The cap closes the tool end of a lift-and-turn actuator, 800 a year, on a 42 mm square motor housing whose face is z = 0 (y up), with a 2 mm dowel at (11, 18) and four M3 tie screws on a 31 mm square, heads seated at z = 8.5. It retains a 37 mm bearing ring at z = −2 against 85 N and clears a spinning lock ring (31 mm, to z = 4), a rotor nose (22.6 mm, to z = 11.5) and a sliding nozzle holder (12 mm, with a 14 mm head) that ends flush with the cap's front when drawn in. It also carries an inductive switch, 10 × 8 × 8.5 mm with an M1.6 thread in its back and 2.5 mm range, which must see the 12 mm holder but not the 8 mm shaft behind it; the switch's lead leaves by a 3 mm channel in the housing at (−11, 18), and the user's brackets fit the front, centred by a 25 mm bore and held by M2 screws, four on a 36 mm circle and a fifth at (−10.4, 10.4).

Everything here is placed from one spigot, so the cap is milled from 6061 bar. The spigot is 37 mm and 2 mm long, and holds the bearing ring. Behind it the bore steps from 33.2 mm for the lock ring to 24.5 mm for the rotor nose, then to 14.4 mm, which gives the holder's head 0.2 mm all round.

The switch's face lies 7.6 mm from the axis. That is 1.6 mm from the holder and 3.6 mm from the shaft, one on each side of its 2.5 mm range. It hangs in a 16 mm wide room under a 5.4 mm roof. The screw's slot is sunk 3.8 mm, leaving 1.6 mm under the head.

The lead must not meet the lock ring, so it has its own 2.4 mm bore, slanted from the switch room to (−11, 18). A spherical dimple lets that drill start square.

The body is 24 mm long, with a 25 × 2.5 mm pilot for the user's brackets. Its front has a fifth M2 hole besides the four.

The model, in CadQuery:

```python
"""Front cap. The solid's z = 0 is the housing's face; sizes named _AT or _END count from 75 mm behind it."""

import math
import cadquery as cq

BODY, CORNER_D, CORNER_R = 42, 54, 1  # square section, its corners turned off
EDGE, LEAD_IN = 0.3, 0.4  # chamfers on outer edges, and on spigots and seats
FIT = 0.02
HOUSING_END = 75
FRONT_END = 99
PITCHES = {1.6: 0.35, 2: 0.4, 2.5: 0.45, 3: 0.5, 5: 0.8}  # ISO coarse threads
DRILL_POINT = 0.3  # height of a 118 degree point over its diameter
BRIDGE = 6
DOWEL_D = 2
DOWEL_HOLE = 3.6
HOUSING_DOWEL = (11, 18)
LARGE_OD = 37
LARGE_W = 7
LARGE_AT = 66
TIE_SQUARE = 31
TIE_HOLE = 3.4
TIE_CBORE_D = 6
TIE_SEAT_AT = 83.5
CHANNEL = (-11, 18)
CAP_SPIGOT_H = HOUSING_END - LARGE_AT - LARGE_W
CAP_ROOM_D, CAP_ROOM_AT, CAP_NOSE_D, CAP_NOSE_AT = 33.2, 79.6, 24.5, 87.5  # room for lock ring and rotor nose
CAP_BORE, PILOT_D, PILOT_H = 14.4, 25, 2.5
FACE_PCD, FACE_THREAD, FACE_EXTRA = 36, 4, (-10.4, 10.4)  # five M2 for the user's brackets
SWITCH_SCREW_AT, SWITCH_SLOT_W, SWITCH_SLOT_L, SWITCH_SEAT = 90.5, 3.4, 5.2, 3.8  # slot in the top, over the limit switch's screw
SWITCH_H = 8
SWITCH_AT = 88
SWITCH_FACE = 7.6
SWITCH_HOLE = 1.8
SWITCH_ROOM_W, SWITCH_ROOM_R, SWITCH_ROOM_AT = 16, 3.2, 97
LEAD_WAY_D, LEAD_SPOT_D, SWITCH_LEAD = 2.4, 4, (-4, 14.2)  # a slanted bore takes the switch's lead to the channel, walled off from the lock ring


def polar(r, angle):
    return r * math.cos(math.radians(angle)), r * math.sin(math.radians(angle))


def turned(*corners):
    """A round feature about z, from the corners (diameter, z) of its half section."""
    return (
        cq.Workplane("XZ")
        .polyline([(d / 2, z) for d, z in corners])
        .close()
        .revolve(360, (0, 0, 0), (0, 1, 0))
    )


def seat(d, z0, z1, lead):
    """A bore from its chamfered mouth at z0 to z1."""
    return turned((0, z0), (d + 2 * lead, z0), (d, z0 + math.copysign(lead, z1 - z0)), (d, z1), (0, z1))


def drilled(d, depth):
    """A blind hole down from z = 0, with the drill's point."""
    return turned((0, 0), (d, 0), (d, -depth), (0, -depth - DRILL_POINT * d))


def core_depth(size, depth):
    """How deep a tapped hole is drilled."""
    return depth + 1.5 * PITCHES[size] + 0.05


def tapped(size, depth):
    """A blind tapped hole down from z = 0."""
    core, floor = size - PITCHES[size], core_depth(size, depth)
    return turned((0, 0), (size, 0), (size, -depth), (core, -depth), (core, -floor), (0, -floor - DRILL_POINT * core))


FACE_HOLES = [polar(FACE_PCD / 2, 90 * k) for k in range(4)] + [FACE_EXTRA]
LEAD_WAY_MOUTH = cq.Vector(*CHANNEL, 0)  # on the front cap
LEAD_WAY = cq.Vector(*SWITCH_LEAD, SWITCH_AT - HOUSING_END) - LEAD_WAY_MOUTH
LEAD_SPOT = LEAD_WAY_MOUTH - LEAD_WAY.normalized()  # centre of the dimple in which the slanted drill starts square


def cap(length):
    """The body, its room for the rotor, and what joins it to the housing. The spigot holds the thrust bearing's outer ring."""
    body = (
        cq.Workplane("XY")
        .rect(BODY, BODY)
        .extrude(length)
        .intersect(cq.Workplane("XY").circle(CORNER_D / 2).extrude(length))
        .edges("|Z")
        .fillet(CORNER_R)
        .faces("<Z or >Z")
        .edges()
        .chamfer(EDGE)
    )
    spigot = (
        cq.Workplane("XY")
        .circle((LARGE_OD - FIT) / 2)
        .extrude(-CAP_SPIGOT_H)
        .faces("<Z")
        .edges()
        .chamfer(LEAD_IN)
    )
    dowel = drilled(DOWEL_D, DOWEL_HOLE).rotate((0, 0, 0), (1, 0, 0), 180).translate((*HOUSING_DOWEL, 0))
    return (
        body.union(spigot)
        .cut(seat(CAP_ROOM_D, -CAP_SPIGOT_H, CAP_ROOM_AT - HOUSING_END, EDGE))
        .cut(cq.Workplane("XY").circle(CAP_NOSE_D / 2).extrude(CAP_NOSE_AT - HOUSING_END))
        .copyWorkplane(cq.Workplane("XY", origin=(0, 0, length)))
        .rarray(TIE_SQUARE, TIE_SQUARE, 2, 2)
        .cboreHole(TIE_HOLE, TIE_CBORE_D, HOUSING_END + length - TIE_SEAT_AT)
        .cut(dowel)
    )


def switch_room():
    depth = SWITCH_FACE + SWITCH_H
    return (
        cq.Workplane("XY", origin=(0, depth / 2, CAP_ROOM_AT - HOUSING_END))
        .rect(SWITCH_ROOM_W, depth)
        .extrude(SWITCH_ROOM_AT - CAP_ROOM_AT)
        .edges("|Z")
        .fillet(SWITCH_ROOM_R)
    )


length = FRONT_END - HOUSING_END
pilot = (
    cq.Workplane("XY", origin=(0, 0, length))
    .circle(PILOT_D / 2)
    .extrude(PILOT_H)
    .faces(">Z")
    .edges()
    .chamfer(EDGE)
)
front = (
    cap(length)
    .union(pilot)
    .cut(seat(CAP_BORE, length + PILOT_H, 0, EDGE))
    .cut(switch_room())
)

lead_plane = cq.Plane(origin=LEAD_SPOT, normal=LEAD_WAY * -1)
front = front.cut(cq.Workplane(lead_plane).sphere(LEAD_SPOT_D / 2, direct=cq.Vector(0, 1, 0)))
front = front.cut(cq.Workplane(obj=drilled(LEAD_WAY_D, LEAD_WAY.Length + 1).val().moved(lead_plane.location)))

for x, y in FACE_HOLES:
    front = front.cut(tapped(2, FACE_THREAD).translate((x, y, length)))

switch_screw = cq.Workplane("XZ", origin=(0, BODY / 2, SWITCH_SCREW_AT - HOUSING_END))
front = front.cut(switch_screw.slot2D(SWITCH_SLOT_L, SWITCH_SLOT_W).extrude(SWITCH_SEAT))
front = front.cut(switch_screw.circle(SWITCH_HOLE / 2).extrude(BRIDGE, combine=False))

result = front
```
